- Holds the pinion shaft of a robot's last gear pair (17 to 85 teeth, module 0.8, 20°) and lets a fitter change its play by 0.05 mm from outside.
- Housing bore 22 H7, its axis about 40.7 mm to the side of the big gear's and 0.2 mm below it; the shaft's is level with the big gear's. Datum: the shim at the bore's floor; clamping washers press on the sleeve's other end at 34 mm.
- Two M5 set screws come from below at 15 mm, 5 mm to each side of the bore's axis.
- Shaft 8 mm, in two 698 bearings (8 x 19 x 6) at 1.5 to 7.5 and 27.5 to 33.5 mm.
- Tooth force 500 N at peak, 8.8 mm ahead of the front bearing's middle; about 670 N on that bearing.
- Greased, closed room.
- 400 a year.

Play changes with centre distance by 2 x tan 20° = 0.73, so 0.05 mm of play needs 0.07 mm of shift. The outside is ground 0.2 mm off the bearing seats' axis. Rocking the sleeve by 20° then moves the shaft by 0.2 x sin 20° = 0.07 mm.

The sleeve is turned from C45. Both bearing seats are ground first, to 18.99 mm for a light press. The outside is then ground off centre on a mandrel, to 21.99 mm, which leaves it free to turn in the bore. The wall over the bearings is 1.3 mm at its thinnest, and the housing backs it.

Between the seats the bore narrows to 10 mm round the shaft. This gives each bearing a shoulder, relieved to 16.5 mm so that the inner rings run free. It also leaves metal for a flat underneath, 7 mm from the outside's axis. The two set screws press on that flat: easing one and turning the other rocks the sleeve, and tightening both locks it.

The part in build123d (millimetres):

```python
"""Eccentric sleeve. z runs along the bearing seats' axis from the end on the shim; -y is down, and the big gear lies toward -x."""

import math
from dataclasses import dataclass
from build123d import *

UP, DOWN, FRONT, BACK, LEFT, RIGHT = (Vector(v) for v in ((0, 0, 1), (0, 0, -1), (1, 0, 0), (-1, 0, 0), (0, 1, 0), (0, -1, 0)))
LEAD_IN = 0.5  # chamfer on seats, spigots and shaft ends
DRILL_POINT = 140
SMALL_BORE = 6  # up to this, a turned piece's bore is only drilled
SMALL_GRIP = 0.01
PITCH = {3: 0.5, 4: 0.7, 5: 0.8, 6: 1, 8: 1.25, 10: 1.5, 12: 1.75, 16: 2}


def facing(way, x=0, y=0, z=0):
    """The plane through a point that looks along way."""
    return Plane(origin=(x, y, z), x_dir=LEFT if abs(way.X) > 0.9 else FRONT - way * way.X, z_dir=way)


def corners(points):
    """Each corner (x, y, radius) of a closed polygon as the start, middle and end of its arc."""
    for before, here, after in zip([points[-1], *points[:-1]], points, [*points[1:], points[0]]):
        p, r = Vector(here[:2]), here[2] if len(here) > 2 else 0
        a, b = (Vector(before[:2]) - p).normalized(), (Vector(after[:2]) - p).normalized()
        half = math.radians(a.get_angle(b)) / 2
        yield (p + a * (r / math.tan(half)), p + (a + b).normalized() * (r / math.sin(half) - r), p + b * (r / math.tan(half))) if r else (p, p, p)


def outline(points, plane=Plane.XY):
    """A sketch of a closed polygon whose corners (x, y, radius) may be round."""
    arcs, edges = list(corners(list(points))), []
    for (a, middle, b), (following, _, _) in zip(arcs, arcs[1:] + arcs[:1]):
        if (a - b).length > 1e-6:
            edges.append(Edge.make_three_point_arc(a, middle, b))
        if (b - following).length > 1e-6:
            edges.append(Edge.make_line(b, following))
    return plane * Face(Wire(edges))


def oblong(x0, x1, y0, y1, r=0):
    return [(x0, y0, r), (x1, y0, r), (x1, y1, r), (x0, y1, r)]


def disc(diameter, plane=Plane.XY):
    return Face(Wire.make_circle(diameter / 2, plane))


def spun(profile, plane=Plane.XY):
    """The solid of a profile (r, z, radius) about the plane's normal."""
    return plane * Solid.revolve(outline(profile, Plane.XZ), 360, Axis.Z)


def tilted(shape, angle):
    a = math.radians(angle)
    return [(x * math.cos(a) - y * math.sin(a), x * math.sin(a) + y * math.cos(a), *r) for x, y, *r in shape]


@dataclass(frozen=True)
class Cut:
    """A machined feature that opens toward way: drill, ream, tap, seat (round, flat floor), lead-in, face, pocket or notch.
    A back face looks the other way, and is cut through the bore that it surrounds."""
    kind: str
    name: str
    way: Vector
    spots: tuple  # the mouths' middles; for a face or pocket, the origin of its outline
    d: float = 0
    depth: float = 0
    through: bool = False
    cored: float = 0  # diameter that is open before the cut
    island: float = 0  # diameter that stays standing in a seat
    fit: bool = False  # an H7 seat with a lead-in
    reach: float = 0  # how far the work stands above the mouth, close by
    shape: tuple = ()
    pitch: float = 0
    point: float = DRILL_POINT
    bearings: tuple = ()  # the way each notch opens

    @property
    def lead(self):
        return self.pitch or PITCH[self.d]

    @property
    def tap_drill(self):
        return round(self.d - self.lead + 0.001, 1)

    @property
    def drilled(self):
        """Full-diameter depth of a blind tapped hole's drill."""
        return self.depth + 3 * self.lead

    def solids(self):
        planes = [facing(self.way, *s) for s in self.spots]
        if self.shape:
            return [Solid.extrude(outline(self.shape, p), self.way * -self.depth) for p in planes]
        if self.bearings:
            return [Solid.extrude(outline(tilted(oblong(-self.d / 2, 2.5 * self.d, -self.d / 2, self.d / 2, self.d / 2), a), p), self.way * -self.depth) for p, a in zip(planes, self.bearings)]
        if self.island:
            return [spun(oblong(self.island / 2, self.d / 2, -self.depth, 0), p) for p in planes]
        r, point = self.d / 2, math.tan(math.radians(90 - self.point / 2))
        mouth = [(r + LEAD_IN, 0), (r, -LEAD_IN)] if self.fit else [(r, 0)]
        if self.through or self.kind in ("seat", "back face"):
            floor = [(0, -self.depth)]
        elif self.kind == "drill":
            floor = [(0, -self.depth - r * point)]
        else:
            core, deep = (self.tap_drill / 2, self.drilled) if self.kind == "tap" else (r - 0.1, self.depth + 2)
            floor = [(core, -self.depth), (core, -deep), (0, -deep - core * point)]
        return [spun([(0, 0), *mouth, (r, -self.depth), *floor], p) for p in planes]

    def threads(self):
        return [{"male": False, "d": self.d, "pitch": self.lead, "from": s, "to": s - self.way * self.depth} for s in self.spots]


def spots_of(spots):
    return (Vector(spots),) if isinstance(spots, Vector) or isinstance(spots[0], (int, float)) else tuple(Vector(s) for s in spots)


def pocket(name, way, spots, shape, depth, **more):
    return Cut("pocket", name, way, spots_of(spots), depth=depth, shape=tuple(shape), **more)


def machine(cuts):
    """Takes the features off the part that is being built."""
    for kinds in (("face", "pocket"), ("seat", "notch", "back face"), ("drill", "ream", "tap", "lead-in")):
        if tools := [solid for cut in cuts if cut.kind in kinds for solid in cut.solids()]:
            add(tools, mode=Mode.SUBTRACT, clean=False)


ECCENTRIC = 0.2
SMALL_BEARING, LAY_BEARINGS_X = (8, 19, 6), (23.5, 49.5)  # 698
LAY_SLEEVE_D = 22
LAY_SLEEVE_X = (22, 56)
LAY_FLAT = 7
ADJUSTER_X = 37


@dataclass(frozen=True)
class Turned:
    """A turned blank from z = 0: steps (diameter, up to z) outside and in the bore, with chamfered corners; flare widens the bore's two mouths,
    and noses are the lengths of 20 degree lead-ins on the two ends."""
    outside: tuple
    bore: tuple = ()
    chamfer: float = LEAD_IN
    flare: tuple = (0, 0)
    noses: tuple = (0, 0)

    @property
    def length(self):
        return self.outside[-1][1]

    def line(self, inside=False):
        """The profile (radius, z) from z = 0 to the far end."""
        steps, sign, points = self.bore if inside else self.outside, -1 if inside else 1, []
        for k, (d, z1) in enumerate(steps):
            z0, r = steps[k - 1][1] if k else 0, d / 2
            for z, neighbour, along in ((z0, k - 1, 1), (z1, k + 1, -1)):
                end = not 0 <= neighbour < len(steps)
                drop = 9 if end else sign * (d - steps[neighbour][0]) / 2
                c = inside and end and self.flare[along < 0] or (min(self.chamfer, drop / 2) if drop > 0.3 and d > SMALL_BORE * inside else 0)
                nose = end and not inside and self.noses[along < 0]
                c = round(nose * math.tan(math.radians(20)), 2) or c
                points += [(r - sign * c, z), (r, z + along * (nose or c))][::along] if c else [(r, z)]
        return points

    def section(self):
        return outline(self.line() + (self.line(True)[::-1] or [(0, self.length), (0, 0)]), Plane.XZ)


LAY_SLEEVE_LENGTH = LAY_SLEEVE_X[1] - LAY_SLEEVE_X[0]
LAY_SEAT, LAY_LAND = SMALL_BEARING[1] - SMALL_GRIP, (LAY_BEARINGS_X[0] + SMALL_BEARING[2] - LAY_SLEEVE_X[0], LAY_BEARINGS_X[1] - LAY_SLEEVE_X[0])  # a bearing is pressed in from each end, up to the land
LAY_JOURNAL, LAY_JOURNAL_AT = LAY_SLEEVE_D - SMALL_GRIP, Vector(0, -ECCENTRIC, 0)  # ground off centre
LAY_SLEEVE = Turned(((LAY_JOURNAL + 2 * ECCENTRIC + 0.1, LAY_SLEEVE_LENGTH),),
                    ((LAY_SEAT, LAY_LAND[0]), (16.5, LAY_LAND[0] + 1), (10, LAY_LAND[1] - 1), (16.5, LAY_LAND[1]), (LAY_SEAT, LAY_SLEEVE_LENGTH)), flare=(0.3, 0.3))
LAY_SLEEVE_CUTS = [pocket("flat for the adjusters", RIGHT, LAY_JOURNAL_AT + Vector(0, -LAY_FLAT - 5, ADJUSTER_X - LAY_SLEEVE_X[0]), oblong(-15, 15, -4, 4, 3), 5)]

with BuildPart() as sleeve:
    revolve(LAY_SLEEVE.section(), Axis.Z)
    extrude(disc(LAY_JOURNAL, facing(UP, *LAY_JOURNAL_AT)), LAY_SLEEVE_LENGTH, mode=Mode.INTERSECT)
    machine(LAY_SLEEVE_CUTS)

result = sleeve.part
```
